Cables rise through a slot at the rear of a robot's turning column and leave to both sides in corrugated conduits. This part roofs the slot and holds the conduits' end fittings. Heights count from the top of the column's 16 mm floor plate, distances backward from the upright axis. The slot is 180 mm wide and ends 300 mm back. A machined ledge at +86 mm, 212 mm wide, runs from 212 to 240 mm back, with M6 threads 229 mm back and 60 mm either side of the middle. The plate ends 311 mm back. Each fitting has a neck 59.8 mm in diameter and 2 mm long, between larger flanges; the necks' axis is 274 mm back at +40 mm, and they lie 110 to 112 mm from the middle. The cables are already in place when the cover goes on. Hot scale falls on it. Production is 300 a year.

Because the cables are there first, the cover must drop on from above. Each side panel therefore has a 61 mm slot, open at the bottom and rounded at the top, that slides over the fitting's neck. The neck's length set the sheet at 1.5 mm, and the flanges then hold the conduit both ways. With about 0.1 mm of paint on each face the sheet is 1.7 mm thick, which leaves 0.3 mm of play in the 2 mm neck; a 2 mm sheet would be 2.2 mm thick and jam. The side panels stand 110.25 to 111.75 mm from the middle, within the necks. Paint on the slot's edges also narrows it, from 61 to 60.8 mm, which leaves 1 mm of play across the neck; a 60 mm slot would shrink to 59.8 mm, the neck's own diameter.

It is one laser-cut blank of S235 with three 90° bends, painted. The rear panel is 224 mm wide, so it covers the ends of both side panels, and it hangs 3 mm below the floor plate, past its rear edge. The side panels stop 2 mm above the plate.

Two 6.6 mm holes take the screws on the ledge. The strip behind each slot is only 4.5 mm wide and 1.5 mm thick, and bends easily until the cover is on.

The part in CadQuery (millimetres):

```python
"""Outlet cover. The top of the floor plate is at z = 516; y points forward from the upright axis, so the cover lies at negative y."""

import cadquery as cq

CLEAR = {3: 3.4, 4: 4.5, 5: 5.5, 6: 6.6, 8: 9, 10: 11, 12: 13.5, 16: 17.5, 20: 22}
BEND = 1.5  # inside bend radius, in sheet thicknesses

LEDGE_Z = 602
OUTLET_T = 1.5  # 1.7 when painted, in a neck 2 long
TOP_Z = LEDGE_Z + OUTLET_T
INSIDE_R = BEND * OUTLET_T
OUTSIDE_R = INSIDE_R + OUTLET_T


def block(x, y0, y1, z0, z1):
    """A block centred on x = 0."""
    return cq.Workplane(origin=(0, y0, z0)).box(x, y1 - y0, z1 - z0, centered=(True, False, False))


# Top and sides
sides = block(2 * (108 + OUTSIDE_R), -309, -218, 518, TOP_Z).edges("|Y and >Z").fillet(OUTSIDE_R)
inside = block(2 * (108 + INSIDE_R), -309, -218, 518, LEDGE_Z).edges("|Y and >Z").fillet(INSIDE_R)
sides = sides.cut(inside)

# The slot is 61 wide, so that paint leaves it play round the neck of 59.8
slot = block(240, -304.5, -243.5, 510, 587).edges("|X and >Z").fillet(29)
sides = sides.cut(slot)

# Front, with the bend that joins it to the top
SHOULDER_Z = LEDGE_Z - INSIDE_R - 3
bend = block(208, -311 - OUTSIDE_R, -309, SHOULDER_Z, TOP_Z).edges("|X and >Z and <Y").fillet(OUTSIDE_R)
under = block(208, -311 - INSIDE_R, -309, SHOULDER_Z, LEDGE_Z).edges("|X and >Z and <Y").fillet(INSIDE_R)
front = block(224, -311 - OUTSIDE_R, -311 - INSIDE_R, 497, SHOULDER_Z).union(bend.cut(under))

# Clearance holes for the M6 screws
screw_holes = (
    cq.Workplane(origin=(0, 0, LEDGE_Z - 1))
    .pushPoints([(-60, -229), (60, -229)])
    .circle(CLEAR[6] / 2)
    .extrude(OUTLET_T + 2)
)

result = sides.union(front).cut(screw_holes)
```
